An 11 kg battery is lowered by hand into an aircraft's open bay and must find its plug without being aimed. One guide on each side wall runs in a groove of the pack, 21 mm wide and 9 mm deep, with the pack's side 2 mm from the wall; measured up from the underside of the bay's floor, the flat wall ends at 100 mm, and a 10 mm wide latch on the pack must catch under an edge at 78 mm. Under 1 g upward each guide holds 55 N; gloves, grit and spray are normal, and 4,000 are needed a year.

Sliding, a latch edge and a shaped lead-in in one piece call for a moulding, in PA6-GF30 for wear and stiffness. The rail is 20 mm wide and 10 mm thick, so it stands 8 mm into the groove and clears its floor by 1 mm.

It runs from 6 to 126 mm, 26 mm above the wall, so that the pack meets it early. Over the last 16 mm it narrows to 10 mm and thins to about 3 mm. A 12 mm wide window from 60 to 78 mm takes the latch, which pulls on the solid bar above.

Three M4 screws sit in recesses 7 mm deep, clear of the sliding pack. But the upper recess, from 81.5 to 94.5 mm, lies in the latch's way down to its window: at the 14 mm width of the other two, a latch less than 13 mm high could snap into it and hold the pack up to 16.5 mm too high, with its plug not home. So this recess is only 9 mm wide, which the 10 mm latch bridges and a 7.6 mm button head still enters. Pockets from the back keep most walls near 3 to 4 mm; the two beside the upper recess are about 5.5 mm, where a slight sink doesn't hinder the pack.

CAD program (CadQuery, mm):

```python
"""Battery guide. A rail that runs in the pack's groove, with a lead-in at its top. Its back lies on z = 0, and y is the height over the underside of the bay's floor."""

import cadquery as cq

DRAFT = 1
GUIDE_W = 20
GUIDE_T = 10
GUIDE_L = 120
GUIDE_FOOT = 6
GUIDE_BOLTS = (18, 48, 90)
GUIDE_RECESS_W, HIGH_RECESS_W = 14, 9  # of the screws' recesses; the pack's 10 mm latch slides over the upper one and mustn't enter it
GUIDE_CATCH = (12, 60, 78)  # width, and heights over the underside of the bay's floor, of the window under whose top the pack's latch hooks


def pocket(width, y0, y1, radius, start, end):
    """A rounded rectangular plug from start to end along z, which narrows by the draft on the way."""
    profile = cq.Sketch().rect(width, y1 - y0).vertices().fillet(radius)
    return (
        cq.Workplane("XY", origin=(0, (y0 + y1) / 2, start))
        .placeSketch(profile)
        .extrude(end - start, taper=DRAFT)
    )


half, top, (catch_w, catch_low, catch_top) = GUIDE_W / 2, GUIDE_FOOT + GUIDE_L, GUIDE_CATCH
low, middle, high = GUIDE_BOLTS

outline = (
    cq.Sketch()
    .polygon([
        (-half, GUIDE_FOOT), (half, GUIDE_FOOT), (half, top - 16), (half - 5, top),
        (5 - half, top), (-half, top - 16), (-half, GUIDE_FOOT),
    ])
    .vertices()
    .fillet(1.5)
)
guide = cq.Workplane("XY").placeSketch(outline).extrude(GUIDE_T, taper=DRAFT)

lead_in = (
    cq.Workplane("YZ")
    .polyline([(top - 16, GUIDE_T), (top + 1, 3), (top + 1, GUIDE_T)])
    .close()
    .extrude(half, both=True)
)
guide = guide.cut(lead_in)
guide = guide.cut(pocket(catch_w, catch_low, catch_top, 1, GUIDE_T, 0))

for y0, y1, deep in ((low + 7, middle - 7, GUIDE_T - 3), (high + 7, top - 15, GUIDE_T - 3), (top - 12.5, top - 6, 3)):
    guide = guide.cut(pocket(GUIDE_W - 8, y0, y1, 1.5, 0, deep))

for y0, y1, w in (
    (GUIDE_FOOT + 3, low + 4.5, GUIDE_RECESS_W),
    (middle - 4.5, catch_low - 3, GUIDE_RECESS_W),
    (catch_top + 3.5, high + 4.5, HIGH_RECESS_W),
):
    guide = guide.cut(pocket(w, y0, y1, 1.5, GUIDE_T, 3))

bores = cq.Workplane("XY").pushPoints([(0, y) for y in GUIDE_BOLTS]).circle(4.5 / 2).extrude(3)
result = guide.cut(bores)
```
